Two 1.6 mm decks of a small drone must be held 36 mm apart, face to face, at six points: 12,000 pieces a year. Each deck has a 3.2 mm hole at every point, and an M3 × 8 screw comes through it from outside. The decks' ears leave a circle of 8 mm for the piece. When someone lifts the aircraft by one deck, a single point may carry the whole weight, 12 N. It is used outdoors in dry weather, and the decks come off for repairs.

Repeated repairs call for metal threads, and weight for aluminium. I turn the piece from 5 mm round 6061-T6 bar, 36 mm long, and tap both ends M3. The screw reaches 8 - 1.6 = 6.4 mm in, so 8 mm of thread lets it clamp before it runs out, and the drill goes 2 mm deeper for the tap's lead.

Round the thread 1 mm of wall is left. That ring has 12.6 mm², so 12 N makes about 1 MPa; the screw's clamping, not the load, sets the size. A 0.3 mm chamfer takes the burr off both ends, so that they sit flat on the decks. The 4.4 mm face that it leaves covers the 3.2 mm hole with 0.6 mm all round. Both ends are alike and can't be fitted the wrong way up.

CAD program (FreeCAD, mm):

```python
"""Spacer."""

import FreeCAD as App
import Part
from FreeCAD import Vector

DECK_GAP = 36
SPACER_D, SPACER_THREAD = 5, 8

spacer = Part.makeCylinder(SPACER_D / 2, DECK_GAP)
spacer = spacer.makeChamfer(0.3, [e for e in spacer.Edges if isinstance(e.Curve, Part.Circle)])
for end, direction in (
    (Vector(0, 0, 0), Vector(0, 0, 1)),
    (Vector(0, 0, DECK_GAP), Vector(0, 0, -1)),
):
    spacer = spacer.cut(Part.makeCylinder(1.5, SPACER_THREAD, end, direction))
    spacer = spacer.cut(Part.makeCylinder(1.25, SPACER_THREAD + 2, end, direction))

result = spacer.removeSplitter()
Part.show(result)
```
